Two gripping jaws hang by their servo horns from this top plate of a robot's head, and a camera support stands on it. In mm from the head's centreline and the rear face of the bracket that carries it, the jaw axes lie ±43 across and 25 ahead, with horns 23.6 across, four M2 threads on a 17 circle and a 6.8 screw head standing 1.4 proud; bracket screws (M3) are at ±8, 10.5 ahead, posts 6 across with M3 threads at ±32, 9 behind, and M2.5 screws for the camera support at ±35, level with that face. Each jaw drive stalls at 0.94 N m; it is used indoors, and 200 are needed yearly.

All the interfaces lie on two parallel faces, so a flat plate is enough. I rout it from 5 mm ABS, which keeps the front of the robot light.

At stall each of a horn's four screws takes 940 / 8.5 / 4 = 28 N. On 2 x 5 mm of plastic that is 2.8 MPa. A 7 mm hole centres the plate on each horn's screw head, with a small chamfer underneath to find it.

Lobes of 17 mm radius cover the horns completely. Between them the front edge is hollowed back to 28 mm ahead of the bracket's face, to save mass. The plate is 124 mm wide.

Post holes are 3.2 mm, to leave the posts a broad seat. The camera support's screws go into threads in the plate itself, where 5 mm is two diameters of M2.5. The horn patterns are turned 20 degrees, mirrored left and right.

The model, in CadQuery:

```python
"""Upper head plate."""

from math import asin, atan2, cos, degrees, dist, radians, sin
import cadquery as cq

PLATE = 5  # black plastic sheet
M2_CLEAR = 2.4
M25 = 2.5
M3_CLEAR = 3.4
M3_CLOSE = 3.2  # over a post, for a broad seat
LEAD_IN = 0.3
HORN_PCD = 17
HORN_PILOT = 7
JAW_X = 43
JAW_Y = -25
JAW_HORN = 20
HEAD_SIDE = [(0, -84, -56), (JAW_X + 1, JAW_Y + 3, 17), (38, -15, 24), (22, -18, 37)]
HEAD_POSTS, MOUNT_SCREWS = [(32, 9), (-32, 9)], [(35, 0), (-35, 0)]
HEAD_SCREWS = [(8, -10.5), (-8, -10.5)]


def polar(r, angle, about=(0, 0)):
    return about[0] + r * cos(radians(angle)), about[1] + r * sin(radians(angle))


def other_side(circles):
    return [(-x, y, r) for x, y, r in reversed(circles) if x]


def wrap(circles):
    """The outline made of arcs of these circles and their common tangents."""
    runs = []
    for a, b in zip(circles, circles[1:] + circles[:1]):
        heading = atan2(b[1] - a[1], b[0] - a[0]) - asin((b[2] - a[2]) / dist(a[:2], b[:2]))
        runs.append([polar(c[2], degrees(heading) - 90, c) for c in (a, b)])
    outline = cq.Workplane("XY").moveTo(*runs[0][0])
    for (_, end), following in zip(runs, runs[1:] + runs[:1]):
        outline = outline.lineTo(*end).tangentArcPoint(following[0], relative=False)
    return outline.close()


def bolt_circle(centre=(0, 0), angle=45):
    return [polar(HORN_PCD / 2, angle + 90 * k, centre) for k in range(4)]


horns = [(side * JAW_X, JAW_Y) for side in (1, -1)]
horn_screws = bolt_circle(horns[0], JAW_HORN) + bolt_circle(horns[1], -JAW_HORN)

plate = (
    wrap(HEAD_SIDE + other_side(HEAD_SIDE))
    .extrude(PLATE)
    .faces(">Z")
    .workplane(origin=(0, 0, 0))
    .pushPoints(horns)
    .hole(HORN_PILOT)
    .pushPoints(horn_screws)
    .hole(M2_CLEAR)
    .pushPoints(HEAD_POSTS)
    .hole(M3_CLOSE)
    .pushPoints(HEAD_SCREWS)
    .hole(M3_CLEAR)
    .pushPoints(MOUNT_SCREWS)
    .hole(M25)
)

# Chamfers the mouths of the horn seats on the lower face
result = (
    plate.faces("<Z")
    .edges("%CIRCLE")
    .filter(lambda edge: abs(2 * edge.radius() - HORN_PILOT) < 0.001)
    .chamfer(LEAD_IN)
)
```
